The housing for the plug on a servo's lead, 20,000 a year. It is pushed into a radio receiver by hand, often without looking.

Mating parts, in mm from the plug's front face:
- Receiver: three 0.64 square pins at 2.54 pitch. Its opening takes a plug 8 × 2.8, and a keyway beside the signal pin takes a key 0.8 thick and 0.8 high.
- Contacts: three crimped sockets, 1.25 square and 12 long, pushed in from the back until they begin at 0.8. Each has a springy lance on one broad side, 0.8 wide, rising from 3.4 to 0.5 proud at 5.9.

It must hold the contacts when the lead is pulled, insulate them from each other, guide the pins in, and stop a reversed plug before any pin touches a contact.

Plain PA6 insulates, is tough enough for repeated plugging, and moulds well in thin walls. Three core pins form the chambers from the back, and a slide forms the latch windows.

The shell is 13.6 mm long, so it covers the contacts by 0.8 mm at the back. Chambers are 1.6 × 1.7 mm at their mouths and narrow towards the front, where they hold the 1.25 mm contacts more closely. The walls between them are 0.84 mm at the back.

A 0.8 mm nose stops the contacts. Its holes taper from 1.2 mm to about 0.9 mm, which guides the pins but is too small for a contact to pass.

Each lance springs out into a window from 3.4 to 6.2 mm and catches on its rear edge when the lead is pulled.

The key fin runs to within 0.5 mm of the front. A reversed plug therefore stops before the pins can reach the contacts, which begin at 0.8 mm.

The part in CadQuery (millimetres):

```python
"""Plug shell. Futaba J plug, for 0.64 square pins at 2.54 pitch. Its front is at z = 0, its key fin on the signal side."""

import cadquery as cq

DEEP_DRAFT = 0.5
STEEP_DRAFT = 5
LEAD_IN = 0.3
PLUG_L, PLUG_W, PLUG_T, PLUG_PITCH = 13.6, 8, 2.8, 2.54
FIN_T, FIN_H, FIN_L = 0.8, 0.8, 13.1  # the fin stops a reversed plug before a pin reaches a contact
PLUG_NOSE, CHAMBER, PLUG_PIN_HOLE, LATCH_W, LATCH_Z = 0.8, (1.6, 1.7), 0.9, 1.2, (3.4, 6.2)


def level(z):
    """Workplane at height z that faces the front (-z), with its local x along the plug's width."""
    return cq.Workplane("YX", origin=(0, 0, z))


def plug_chambers():
    return (
        level(PLUG_L)
        .rarray(PLUG_PITCH, 1, 3, 1)
        .rect(CHAMBER[1], CHAMBER[0])
        .extrude(PLUG_L - PLUG_NOSE, taper=DEEP_DRAFT)
    )


outline = cq.Sketch().rect(PLUG_W, PLUG_T).vertices().fillet(LEAD_IN)
body = level(PLUG_L).placeSketch(outline).extrude(PLUG_L, taper=DEEP_DRAFT)

fin = (
    level(PLUG_L)
    .center(PLUG_W / 2, 0)
    .rect(2 * FIN_H, FIN_T)
    .extrude(FIN_L, taper=DEEP_DRAFT)
)

pin_holes = (
    cq.Workplane("XY")
    .rarray(1, PLUG_PITCH, 1, 3)
    .rect(PLUG_PIN_HOLE + LEAD_IN, PLUG_PIN_HOLE + LEAD_IN)
    .extrude(PLUG_NOSE, taper=2 * STEEP_DRAFT)
)

# Windows in which the contacts' lances catch
windows = (
    cq.Workplane("XY", origin=(0, 0, sum(LATCH_Z) / 2))
    .rarray(1, PLUG_PITCH, 1, 3)
    .box(PLUG_T, LATCH_W, LATCH_Z[1] - LATCH_Z[0], centered=(False, True, True))
)

result = body.union(fin).cut(plug_chambers()).cut(pin_holes).cut(windows)
```
